This bracket holds a downward-looking edge sensor in front of the roller brush of a panel-washing robot. Measure y forward from the machine's middle, z up from the glass and x from the sensor's centre.

The hood above has its underside at z 161.5, with two M4 studs at x ±12, y 243. The brush is 140 mm across, on an axis at y 259, z 70, and moves with the hood. A 14 mm square spray pipe runs along x, tilted 35 degrees nose down; the middle of its underside is at y 287.4, z 141.7, and it needs steadying there.

The sensor is 32 wide, 20 high and 12 deep and weighs 20 g. Its back stands at y 335 and its face at z 50, with two M3 fixings at x ±12, z 59. Keep brush spray off it. Its 3 mm lead comes from under the hood and has to get past the pipe. We need 400 a year.

The sensor weighs next to nothing, so the path round the brush decides the shape. A 40 mm wide strip of 3 mm 5052 sheet, laser cut and folded three times, goes from the hood over the front of the bristles and down to the sensor.

The first slope falls at 35 degrees, so its upper face lies flat against the pipe's underside and steadies it. The next falls at 63 degrees, and the last leg is vertical at y 335. The inner faces pass the bristle tips with at least 2 mm to spare.

The strip is wider than the sensor and ends at z 38, 12 mm below the sensor's face, which screens it from the brush. A 46 x 5 mm slot along the first slope lets the lead dip under the pipe. The hood holes are 5.5 mm on M4 studs, which leaves room to align the strip; the sensor's 3 mm holes take pressed-in studs. An M4 nut is only 7 mm across flats: with the strip pushed its full 0.75 mm aside, one flat just reaches the rim of the hood hole and has no seat there. So an M4 washer, 9 mm across, goes under each of the two hood nuts: with the strip pushed as far, it still reaches 0.85 mm past the rim, its own 0.15 mm of play taken off.

CAD program (OpenSCAD, mm):

```openscad
// Front sensor bracket. A strip that hangs from the hood, steadies the spray pipe and screens the sensor from the brush's spray. Origin on the glass at the machine's middle, in line with the sensor's centre; y points forward, z up.

$fn = 96;
eps = 0.01;

SKIN = 1.5;  // the two sheet thicknesses
PLATE = 3;
PLATE_R = 4;  // inside bend radius of the strip
CLEAR_5 = 5.5;  // ISO 273 medium
SKIRT_SCREW_Z = 59;
SENSOR_STUD_U = 12;
STRIP_W = 40;  // from the hood round the front of the brush
STRIP_START = 232;
STRIP_RUN = 71;
STRIP_KNEE = 63;
STRIP_Y = 335;
STRIP_FOOT = 38;
STRIP_STUD_U = 12;  // flush in the hood, under its paint
STRIP_STUD_Y = 243;
LEAD_SLOT = [5, 46];  // in which the sensor's lead passes under the spray pipe
HOOD_Z = 163;
HOOD_TOP = [228, 284];
HOOD_FRONT = [35, 28];
PIPE_W = 14;
PIPE_DOWN = 15;

// Points and directions in the side view, as [y, z]
FRONT_WAY = [cos(HOOD_FRONT[0]), -sin(HOOD_FRONT[0])];
FRONT_UP = [-FRONT_WAY[1], FRONT_WAY[0]];
HOOD_INLET = [HOOD_TOP[1], HOOD_Z] + FRONT_WAY * PIPE_DOWN;
PIPE_AT = HOOD_INLET - FRONT_UP * (SKIN + PIPE_W / 2);
UNDER_HOOD = HOOD_Z - SKIN;
UNDER_PIPE = PIPE_AT - FRONT_UP * PIPE_W / 2;

bend = PLATE_R + PLATE;
first = UNDER_PIPE + FRONT_WAY * (UNDER_HOOD - UNDER_PIPE[1]) / FRONT_WAY[1];
knee = first + FRONT_WAY * STRIP_RUN;

// The area behind the strip, out to the centres of its bends; it runs on past both ends
module bend_centres() {
    offset(delta = -bend)
        polygon([
            [STRIP_START - 2 * bend, UNDER_HOOD],
            first,
            knee,
            [STRIP_Y, knee[1] - (STRIP_Y - knee[0]) * tan(STRIP_KNEE)],
            [STRIP_Y, STRIP_FOOT - 2 * bend],
            [STRIP_START - 2 * bend, STRIP_FOOT - 2 * bend]
        ]);
}

// The section of the folded sheet
module folded() {
    intersection() {
        difference() {
            offset(r = bend) bend_centres();
            offset(r = PLATE_R) bend_centres();
        }
        translate([STRIP_START, STRIP_FOOT])
            square([STRIP_Y - STRIP_START + 1, UNDER_HOOD - STRIP_FOOT + 1]);
    }
}

module lead_slot() {
    translate([0, UNDER_PIPE[0], UNDER_PIPE[1]])
        rotate([-HOOD_FRONT[0], 0, 0])
            translate([0, 0, -PLATE - eps])
                linear_extrude(PLATE + 2 * eps)
                    hull()
                        for (side = [-1, 1])
                            translate([0, side * (LEAD_SLOT[1] - LEAD_SLOT[0]) / 2])
                                circle(d = LEAD_SLOT[0]);
}

difference() {
    rotate([90, 0, 90])
        linear_extrude(STRIP_W, center = true)
            folded();

    lead_slot();

    for (side = [-1, 1]) {
        // wide, to align the strip; an M4 washer goes under each nut
        translate([side * STRIP_STUD_U, STRIP_STUD_Y, UNDER_HOOD - PLATE - eps])
            cylinder(d = CLEAR_5, h = PLATE + 2 * eps);

        translate([side * SENSOR_STUD_U, STRIP_Y + eps, SKIRT_SCREW_Z])
            rotate([90, 0, 0])
                cylinder(r = 1.5, h = PLATE + 2 * eps);
    }
}
```
